The last gear in the disc drive of a window cleaning robot, it passes up to 1.6 N m to a steel shaft, both ways, at 62 rpm in a greased room. Heights count from the top of the lower bearing's inner ring, 10.6 mm across; the upper bearing's inner ring, 8.2 mm across, begins at 9 mm, and the gear keeps the two apart. The shaft is 7.9 mm thick up to 7.6 mm and 6 mm above. A cross pin of 3 x 20 mm goes through it at 2.2 mm. The pinion, 30 mm to the side, has 13 teeth of module 1 with a profile shift of +0.3, which narrow downward by 0.6 degrees, and spans from -1.7 to 8.1 mm. Straight on top of it sits its worm wheel, 35.3 mm across, which passes over this gear's teeth. The room is 49.7 mm across, and the lower bearing's boss, 20.4 mm wide, ends at zero. 120,000 are needed a year.

Centre distance and pinion call for 47 teeth with a profile shift of -0.3. They are 9.3 mm wide, so 1.6 N m puts 68 N on a tooth, about 21 MPa with a form factor of 0.35. Moulded PA6 bears that, and at 120,000 a year the teeth come straight from the mould. They taper by 0.6 degrees for release.

The hub is 9 mm long and fills the space between the inner rings. A lip at its top narrows the bore from 8.05 to 6.2 mm, so that the hub can meet the small upper ring.

The cross pin lies in a slot under the web, open downward, so that the gear can drop over it. The slot is 3.1 mm wide, because a moulded slot varies by about 0.05 mm either way: one of 3.02 mm could come out 0.03 mm too narrow, while this one keeps about 0.05 mm of play at worst. It is closed at its ends and 21.2 mm long, because a pin of 20 mm may measure 20.5 mm and sit a little off centre: 20.4 mm would be too short by 0.1 mm even for a centred pin, while 21.2 mm lets the longest one sit 0.35 mm off. That leaves 1.4 mm of wall at each end. Each half of the pin presses on about 18 mm² at a mean radius of 7 mm: 6 MPa. Walls of 2.15 mm flank the slot and end 0.7 mm above the bearing's boss. The web is 2 mm thick, and the rim reaches down round the boss.

The part in build123d (millimetres):

```python
"""Output gear. About the underside of its hub, which lies between the two bearings' inner rings. The drive pin lies in the slot under its web. Names that end in _Z are heights above the window's glass, which lies 28 below the hub's underside."""

import math
from build123d import *

DRAFT = 0.6  # degrees, on the teeth and the outer faces of the walls beside the slot; the slot itself is straight
SPUR_MODULE = 1
BACKLASH = 0.14
OUTPUT_TEETH = 47
SHIFT = 0.3  # of the pinion's profile; the output gear has as much the other way
OUTPUT_WIDE = 9.3
CLUSTER_Z = 26.3
LOWER_BEARING, UPPER_BEARING = (8, 16, 5, 10.6, 13.4), (6, 13, 5, 8.2, 10.7)  # ball bearings 688 and 686
LOWER_BEARING_Z = 23
UPPER_BEARING_Z = 37
GEAR_Z, GEAR_SEAT_D, GEAR_LIP, GEAR_WEB = LOWER_BEARING_Z + LOWER_BEARING[2], 7.9, 1.2, 2
DRIVE_PIN_D = 3
DRIVE_PIN_LONG = 20
DRIVE_PIN_Z = 30.2


def prism(sketch, z0, z1, draft=DRAFT, mode=Mode.ADD):
    """The sketch drawn from height z0 to z1, narrowing by the draft."""
    solids = [Solid.extrude_taper(f, (0, 0, abs(z1 - z0)), draft) if draft else Solid.extrude(f, (0, 0, abs(z1 - z0)))
              for f in (face if face.normal_at().Z > 0 else -face for face in sketch.faces())]
    add([(s if z1 > z0 else s.mirror(Plane.XY)).moved(Pos(0, 0, z0)) for s in solids], mode=mode)


def turned(profile, places=((0, 0),), mode=Mode.ADD):
    """The outline (radius, height) revolved about an upright axis at each place."""
    solid = Solid.revolve(Face(Wire.make_polygon([(r, 0, z) for r, z in profile])), 360, Axis.Z)
    add([solid.moved(p if isinstance(p, Location) else Pos(*p)) for p in places], mode=mode)


def holes(places, d, z0, z1, lead_in=0):
    """Straight holes from their mouth z0 to z1."""
    way = math.copysign(lead_in, z1 - z0)
    turned([(0, z0), (d / 2 + lead_in, z0), *([(d / 2, z0 + way)] if lead_in else []), (d / 2, z1), (0, z1)], places, Mode.SUBTRACT)


def strips(lines, thick):
    """A rectangle along each line."""
    with BuildSketch() as plan:
        for a, b in lines:
            with Locations(Pos((a[0] + b[0]) / 2, (a[1] + b[1]) / 2) * Rot(0, 0, math.degrees(math.atan2(b[1] - a[1], b[0] - a[0])))):
                Rectangle(math.dist(a, b), thick)
    return plan.sketch


def rounded(x0, x1, y0, y1, radius):
    with BuildSketch() as plan:
        with Locations(((x0 + x1) / 2, (y0 + y1) / 2)):
            RectangleRounded(abs(x1 - x0), abs(y1 - y0), radius)
    return plan.sketch


def polar(r, angle):
    return r * math.cos(angle), r * math.sin(angle)


def involute(teeth, module, shift=0, helix=0, more=0):
    """A 20 degree gear's outline, grown by so much, with a tooth on +x."""
    slant, flank = math.cos(math.radians(helix)), math.tan(math.radians(20))
    pitch = module * teeth / 2 / slant
    base, tip, root = pitch * math.cos(math.atan(flank / slant)), pitch + (1 + shift) * module + more, pitch - (1.25 - shift) * module + more
    roll = lambda r: math.tan(a := math.acos(min(base / r, 1))) - a
    half = lambda r: ((math.pi + 4 * shift * flank) * module - BACKLASH) / (4 * pitch * slant) + more / base + roll(pitch) - roll(r)
    edges, step, foot = [], math.tau / teeth, base if base > root + 0.3 else root
    for k in range(teeth):
        rise, fall = ([polar(r, k * step + side * half(r)) for r in (root, foot, 0.55 * foot + 0.45 * tip, tip)] for side in (-1, 1))
        edges += [Edge.make_three_point_arc(*rise[1:]), Edge.make_line(rise[3], fall[3]), Edge.make_three_point_arc(*fall[:0:-1]),
                  Edge.make_line(fall[0], polar(root, (k + 1) * step - half(root)))]
        if foot > root:
            edges += [Edge.make_line(*rise[:2]), Edge.make_line(*fall[:2])]
    return Face(Wire(edges))


def spur(teeth, shift, z0, z1):
    """Teeth that narrow by the draft from height z0 to z1. Pinion and gear narrow opposite ways, and so touch over their whole face."""
    more = abs(z1 - z0) / 2 * math.tan(math.radians(DRAFT))
    add(Solid.make_loft([involute(teeth, SPUR_MODULE, shift, more=m).outer_wire().moved(Pos(0, 0, z)) for z, m in ((z0, more), (z1, -more))], ruled=True))


low, rim, hub, top = CLUSTER_Z - GEAR_Z, SPUR_MODULE * OUTPUT_TEETH / 2 - 4.2, GEAR_SEAT_D / 2 + 2.4, UPPER_BEARING_Z - GEAR_Z
high, web = low + OUTPUT_WIDE, DRIVE_PIN_Z + DRIVE_PIN_D / 2 + 0.1 - GEAR_Z
with BuildPart() as gear:
    spur(OUTPUT_TEETH, -SHIFT, low, high)
    turned([(0, low), (rim, low), (rim - 0.2, web), (hub, web), (hub - 0.1, 0.6), (LOWER_BEARING[3] / 2, 0.6), (LOWER_BEARING[3] / 2, 0), (0, 0)], mode=Mode.SUBTRACT)
    turned([(hub, high), (rim, high), (rim - 0.2, web + GEAR_WEB), (hub + 0.1, web + GEAR_WEB)], mode=Mode.SUBTRACT)
    turned([(0, high), (hub, high), (hub, top - 0.5), (UPPER_BEARING[3] / 2, top - 0.5), (UPPER_BEARING[3] / 2, top), (0, top)])
    prism(rounded(-DRIVE_PIN_LONG / 2 - 2, DRIVE_PIN_LONG / 2 + 2, -DRIVE_PIN_D / 2 - 2.2, DRIVE_PIN_D / 2 + 2.2, 2), web, 0.7)
    prism(strips([((-DRIVE_PIN_LONG / 2 - 0.6, 0), (DRIVE_PIN_LONG / 2 + 0.6, 0))], DRIVE_PIN_D + 0.1), 0, web, draft=0, mode=Mode.SUBTRACT)  # the slot, with room for the pin's and the mould's tolerances
    holes([(0, 0)], GEAR_SEAT_D + 0.15, 0, top - GEAR_LIP, 0.3)
    holes([(0, 0)], UPPER_BEARING[0] + 0.2, 0, top)

result = gear.part
```
